This part carries exchangeable fixtures on the moving table of a board router. Origin: the table's centre, at the top of its two side walls; y points to the rear.

The walls are 15 mm thick and 200 long, at x = -202 and 202, with M6 threads at y = -75, 0 and 75. Fixtures are 370 x 270 mm, located by two 6 mm pins, a round one at (-165, -127) and a diamond one, relieved along x, at (165, -127), and held by M6 hand screws at (-150, -70) and (150, -70). They are swapped between machines.

Air draws dust down through the fixture, so keep the middle 270 x 230 mm open. A brush frame, 368 x 264 outside and 6 wide, is stuck to the underside. A fixed deck lip passes at z = 14.

The payload is 5 kg, the cutting force 10 N, the speed 500 mm/s. We need 40 a year.

The fixture needs a flat seat and the air needs a hole, so this is a ring: 434 x 270 mm with a window of 352 x 238. It is routed from 12 mm 6061-T6 tooling plate, which comes flat enough to leave its faces alone, and which passes 2 mm under the deck's lip.

Front and rear bars are 16 mm wide, enough for the brush and for the two 6 mm pins. The hand screws fall inside the window, so two lands, 28 mm wide, reach in to carry their threads and leave 274 mm free between them.

The screws to the side walls sit outside the fixture's edge, with sunk heads, which pass under the deck. The pin holes are a press fit, held to a position of 0.04 mm, because any fixture must fit any machine.

CAD program (CadQuery, mm):

```python
"""Table frame."""

import cadquery as cq

Y_RAIL_X = 202
CHEEK_BOLT_YS = (-75, 0, 75)
TABLE_SIZE = (434, 270, 12)
TABLE_WINDOW = (352, 238)
THUMB_SCREWS = ((-150, -70), (150, -70))
FIXTURE_DOWELS = ((-165, -127), (165, -127))
CLEARANCE = {3: 3.4, 4: 4.5, 5: 5.5, 6: 6.6, 8: 9.0}
COUNTERBORE = {3: 6.5, 4: 8.0, 5: 10.0, 6: 11.0, 8: 15.0}
PRESS = -0.02
BOTH = (-1, 1)

TABLE_BOLTS = [(s * Y_RAIL_X, y) for s in BOTH for y in CHEEK_BOLT_YS]


def make_table_frame():
    width, length, t = TABLE_SIZE
    tabs = (
        cq.Workplane("XY")
        .pushPoints([(x * 1.1, y) for x, y in THUMB_SCREWS])
        .rect(56, 28)
        .extrude(t)
    )
    window = (
        cq.Workplane("XY")
        .rect(*TABLE_WINDOW)
        .extrude(t)
        .cut(tabs)
        .edges("|Z")
        .fillet(8)
    )
    return (
        cq.Workplane("XY")
        .rect(width, length)
        .extrude(t)
        .edges("|Z")
        .fillet(8)
        .cut(window)
        .faces(">Z")
        .workplane(origin=(0, 0, 0))
        .pushPoints(TABLE_BOLTS)
        .cboreHole(CLEARANCE[6], COUNTERBORE[6], 6.5)
        .pushPoints(THUMB_SCREWS)
        .hole(6)
        .pushPoints(FIXTURE_DOWELS)
        .hole(6 + PRESS)
    )


result = make_table_frame()
```
